Clamps a solar rail to a bracket from inside the rail's bottom groove.

- Groove: mouth 10 mm wide, lips 3 to 5 mm thick. Above the lips it is 20 mm wide for 3 mm, then narrows to 14 mm at 7 mm.
- The rail is lowered over the nut. The screw, turned from below, must then swing the nut a quarter turn and be stopped from carrying it further.
- Screw: M8, pulling 8 kN. Its end stands 8.4 mm above the rail's underside.
- A spring 9.5 mm across pushes the nut up from below.
- The nut must not touch the bracket under the rail, even on the thinnest lips.
- The rail must not creep along the nut.
- Outdoors for 25 years, next to stainless parts.
- 100,000 a year.

To drop through a 10 mm mouth and then catch both lips, the nut is a hammer head 9.8 mm wide and 18 mm long. Turned, it laps each lip by 4 mm.

Below the shoulders a step 2.5 mm high lies in the mouth. Two of its opposite corners are rounded so that it can turn; the other two stay square and stop it after a quarter turn. On 3 mm lips the step ends 0.5 mm above the bracket. It also lengthens the thread: on 5 mm lips the screw still engages 5.9 mm.

The upper edges are bevelled to suit the groove. Grooves 0.4 mm deep at 1 mm pitch make the shoulders bite against creep.

Only 0.9 mm of wall is left beside the thread. I estimate 500 to 750 MPa in bending, to be tested, so the steel is 17-4PH, aged. Metal injection moulding forms the corners, step and serrations in one shot, with half a degree of draft; the cored hole is then tapped.

The part in build123d (millimetres):

```python
"""Slide nut. The serrated shoulders lie on z = 0."""

from build123d import *

THREAD = 8
NUT_L, NUT_W, NUT_H, NUT_TOP_W, NUT_BEVEL, NUT_DRAFT = 9.8, 18, 6, 12, 3.5, 0.5
STEP_H = 2.5
SERRATIONS, SERRATION_PITCH, SERRATION_DEPTH = 9, 1, 0.4


def hammer_outline(length):
    """Two opposite corners are rounded off: the screw takes the nut a quarter turn round in the groove, and the other two stop it."""
    with BuildSketch() as outline:
        Circle(length / 2)
        Rectangle(NUT_L, 2 * length, mode=Mode.INTERSECT)
        for corner in (Align.MIN, Align.MAX):
            Rectangle(NUT_L / 2, length / 2, align=corner)
    return outline.sketch


bore = THREAD

with BuildPart() as nut:
    extrude(hammer_outline(NUT_W), amount=NUT_H, taper=NUT_DRAFT)
    with BuildSketch(Plane.YZ):
        Polygon((NUT_TOP_W / 2, NUT_H), (NUT_W / 2, NUT_H - NUT_BEVEL), (NUT_W / 2, NUT_H), align=None)
        mirror(about=Plane.YZ)
    extrude(amount=NUT_L, both=True, mode=Mode.SUBTRACT)
    with BuildSketch(Plane.XZ), GridLocations(SERRATION_PITCH, 0, SERRATIONS, 1):
        RegularPolygon(SERRATION_DEPTH, 4)
    extrude(amount=NUT_W, both=True, mode=Mode.SUBTRACT)
    extrude(hammer_outline(NUT_L), amount=STEP_H, taper=NUT_DRAFT, both=True)  # the step lies in the groove's mouth
    Hole(bore / 2)

result = nut.part
```
